The surgeon pushes this sleeve and its cross handle forward to set a cervical cup. Origin where they cross; X toward robot, Y along handle.

- A Ø12 aluminium tube slides through. Its stops are a face at X 10 and a shoulder at X −259; travel 25.
- Cup, bore Ø17.4: right-hand round ridge, Ø2.4 section at radius 8.8, pitch 5, home from X −207 to −197. It unscrews over the nose. Its O-ring, 16.5 × 2.5, sits in a Ø21 gland at X −192.
- The robot's clamp takes Ø17 ±0.25 from X −75 to 0, Ø16 behind, and a Ø18.5 ±0.25 handle from Y −49 to 32.5.
- A lock screw enters from −Y: knob face at Y −38.5, M8 brass insert 12 long for a Ø9 hole, Ø6.2 point reaching the tube.

The tube bends under 22 N at X −347. Keep within Y ±60. Wet; ten a year.

A long bore, a cross handle and a round thread in one piece suit nylon powder printing, with no mould. It is printed flat, so both arms lie along the layers, and vapour-smoothed.

The stops give the length: from X −234 to 10. The bore is Ø12.4, 0.4 mm over the tube, and open at both ends to clear powder. The aluminium tube takes most of the bending, which lets the wall be 2.3 mm.

A groove of Ø3 section gives the cup's ridge 0.6 mm of room. It runs out at the nose, and its rear end is the cup's seat; 1.1 mm of wall remains under it. On Ø17 the O-ring is squeezed from 2.5 to 2.0 mm.

The handle reaches Y 53.5 on the far side and stops at Y −37.5 on the other, 1 mm short of the knob, so the screw can tighten. Its Ø9 hole is 18 mm deep: 12 for the insert, and 6 for the thread to run on.

The part in CadQuery (millimetres):

```python
"""Shaft."""

import cadquery as cq

INSERTION = 220
LEAD_IN, EDGE = 0.5, 0.3
PROBE_L = 52
SHOULDER_X = 28
SHOULDER_L = 6
SHOULDER_RIM = 2
TIP_TO_RIM = 85
CUP_PITCH = 5
NUT_X = 55
NUT_TURNS = 2
GROOVE_R, GROOVE_D, GROOVE_TURNS = 8.8, 3, 8  # its groove in the shaft's nose, 1.2 deep; at 5.7 deg the thread locks itself
SHAFT_D = 17
TAIL_D = 16
HANDLE_D, HANDLE_L = 18.5, 107
CUP_TRAVEL = 25  # from the tail's face to the cone's shoulder, the two stops
TAIL_X = 10
SPINE_D = 12
SPINE_PLAY = 0.4
KNOB_L, KNOB_GAP = 15, 1  # the point reaches the spine while the knob is still clear of the handle
POINT_D = 6.2
INSERT_D, INSERT_L, INSERT_ROOM = 9, 12, 6  # the hole of a stock M8 heat-set insert, whose knurl isn't drawn
COVER_NOSE = 75
CONE_X = -COVER_NOSE - INSERTION
TIP_X = CONE_X - PROBE_L
RIM_X = TIP_X + TIP_TO_RIM
SPINE_X = CONE_X + SHOULDER_X + SHOULDER_L + SHOULDER_RIM
SHAFT_NOSE_X = SPINE_X + CUP_TRAVEL
KNOB_Y = KNOB_L - HANDLE_L / 2


def across(y):
    """The plane across the tool at y: sketches have the tool's X and Z, and grow toward -Y."""
    return cq.Workplane("XZ", origin=(0, y, 0))


def turned(outline):
    """A solid of revolution: (x, radius) about X."""
    return cq.Workplane("XZ").polyline(outline).close().revolve(360, (0, 0, 0), (1, 0, 0))


def round_thread(d, end, turns):
    """The cup's right-hand thread, of a round section of diameter d: so many turns about X, up to x = end."""
    path = cq.Wire.makeHelix(CUP_PITCH, turns * CUP_PITCH, GROOVE_R)
    thread = cq.Workplane("XZ").center(GROOVE_R, 0).circle(d / 2).sweep(path, isFrenet=True)
    start = cq.Plane(origin=(end - turns * CUP_PITCH, 0, 0), xDir=(0, 0, 1), normal=(1, 0, 0))
    return cq.Workplane(obj=thread.val().moved(cq.Location(start)))


length, r = TAIL_X - SHAFT_NOSE_X, (SPINE_D + SPINE_PLAY) / 2
near_end = KNOB_Y + KNOB_GAP

shaft = turned([(SHAFT_NOSE_X, 0), (SHAFT_NOSE_X, SHAFT_D / 2 - LEAD_IN), (SHAFT_NOSE_X + LEAD_IN, SHAFT_D / 2), (0, SHAFT_D / 2),
                (0, TAIL_D / 2), (TAIL_X, TAIL_D / 2), (TAIL_X, 0)])
# The groove runs out at the nose, and its rear end is the cup's seat
shaft = shaft.cut(round_thread(GROOVE_D, RIM_X + NUT_X + NUT_TURNS * CUP_PITCH, GROOVE_TURNS))

handle = (
    across(HANDLE_L / 2)
    .circle(HANDLE_D / 2)
    .extrude(HANDLE_L / 2 - near_end)
    .edges("%CIRCLE")
    .chamfer(LEAD_IN)
)
# The bore is open at both ends
bore = turned([(0, 0), (0, r + EDGE), (EDGE, r), (length - EDGE, r), (length, r + EDGE), (length, 0)]).translate((SHAFT_NOSE_X, 0, 0))

shaft = (
    shaft.union(handle)
    .cut(bore)
    .cut(across(near_end).circle(INSERT_D / 2).extrude(-INSERT_L - INSERT_ROOM))
    .cut(across(0).circle((POINT_D + SPINE_PLAY) / 2).extrude(-near_end))
    .faces("<Y")
    .edges(cq.selectors.RadiusNthSelector(0))
    .chamfer(EDGE)
)

result = shaft
```
